A cradle for the patient's upper arm stands out sideways from a machine's head and slides 28 mm on the support to be designed here. Distances are from the column axis: the head offers two horizontal 10.2 mm bores, 84 mm apart, open at 45 mm and reaching back through the axis to 30 mm beyond it, where M5 screws can enter from behind. The cradle's two slide blocks, each 72 mm long with a 10.2 mm bore, are centred at 187 mm when fully out; an M6 hand screw under the front one clamps the cradle, and should also limit its travel. Arm and cradle weigh 62 N together, and a stiff elbow adds a twist of up to 24 N m about the bores' direction, partly taken by the shoulder; patients may touch the support, and it is disinfected daily. Build rate: 500 a year.

Both head and cradle have pairs of 10.2 mm bores, so a single 10 mm rod bent into a U serves both. The closed outer end leaves no rod ends near the patient. Polished 304 bar stands disinfectant and gives a good sliding surface.

Each leg carries 31 N at 142 mm from the head: 4.4 N m on a section modulus of 98 mm³ is 45 MPa, and the cradle sinks about 0.3 mm. If the shoulder takes none of the twist, 24 / 0.084 = 286 N per leg adds up to about 410 MPa, which makes 455 MPa with the weight. Annealed 304 yields at about 210 MPa, and might stay bent once the cradle takes more than about 10 N m. The rod is therefore made of strain-hardened 304 bar with a yield strength of at least 600 MPa, 1.3 times the highest stress. Such bar could crack in bends this tight, so it is heated by induction at the two bends only, and the legs must stay hard up to 187 mm, the middle of the slide blocks. The softened steel beyond sees only what the end bar passes from leg to leg as they bend opposite ways, at most about 12 N m or 120 MPa. Scale is pickled off before the rod is polished. A bent rod must still be tested under the weight and the full twist.

The 10 mm bends begin at 223 mm, where the slide blocks end when fully out.

The inner ends are tapped M5, and the screws draw them to the floors of their bores. A flat 1.2 mm deep and 34 mm long is milled under the front leg. The 6 mm hand screw bears on it, and its ends stop the cradle after 28 mm.

The model, in CadQuery:

```python
"""Rod loop."""

from math import radians, tan
import cadquery as cq

PITCH = {2: 0.4, 3: 0.5, 4: 0.7, 5: 0.8, 6: 1, 8: 1.25, 10: 1.5}  # ISO metric coarse
SIDES = (-1, 1)


def core(size):
    """Tap drill."""
    return round(size - PITCH[size] + 1e-6, 1)


def tapped(at, size, thread):
    """A tapped hole along +x, drilled two pitches past its thread."""
    r = core(size) / 2
    depth = thread + 2 * PITCH[size]
    tip = r / tan(radians(59))
    return (
        cq.Workplane("XY", origin=at)
        .polyline([(0, 0), (0, size / 2), (thread, size / 2), (thread, r), (depth, r), (depth + tip, 0)])
        .close()
        .revolve(360, (0, 0, 0), (1, 0, 0))
    )


LOOP_SPAN = 84
LOOP_START = -30
LOOP_END = 233
LOOP_D = 10  # strain-hardened 304, yield strength at least 600 MPa
ROD_BEND = 10  # bent with local heat; the legs stay hard up to x = 187
LOOP_SCREW, LOOP_THREAD = 5, 13  # draws each rod end to the floor of its hole
ARM_X = 187
FLAT_DEPTH, KNOB_TIP = 1.2, 3
CRADLE_TRAVEL = (-28, 0)
LOOP_PATH = (
    cq.Workplane("XY")
    .moveTo(LOOP_START, -LOOP_SPAN / 2)
    .lineTo(LOOP_END - ROD_BEND, -LOOP_SPAN / 2)
    .tangentArcPoint((ROD_BEND, ROD_BEND))
    .lineTo(LOOP_END, LOOP_SPAN / 2 - ROD_BEND)
    .tangentArcPoint((-ROD_BEND, ROD_BEND))
    .lineTo(LOOP_START, LOOP_SPAN / 2)
)
LOOP_FLAT = (ARM_X + CRADLE_TRAVEL[0] - KNOB_TIP, ARM_X + CRADLE_TRAVEL[1] + KNOB_TIP)
LOOP_FLAT_R = LOOP_D / 2 - FLAT_DEPTH

loop = cq.Workplane("YZ", origin=(LOOP_START, -LOOP_SPAN / 2, 0)).circle(LOOP_D / 2).sweep(LOOP_PATH)
flat = (
    cq.Workplane("XY", origin=(sum(LOOP_FLAT) / 2, -LOOP_SPAN / 2, -LOOP_FLAT_R))
    .rect(LOOP_FLAT[1] - LOOP_FLAT[0], LOOP_D)
    .extrude(-LOOP_D)
)
loop = loop.cut(flat)
for s in SIDES:
    loop = loop.cut(tapped((LOOP_START, s * LOOP_SPAN / 2, 0), LOOP_SCREW, LOOP_THREAD))

result = loop
```
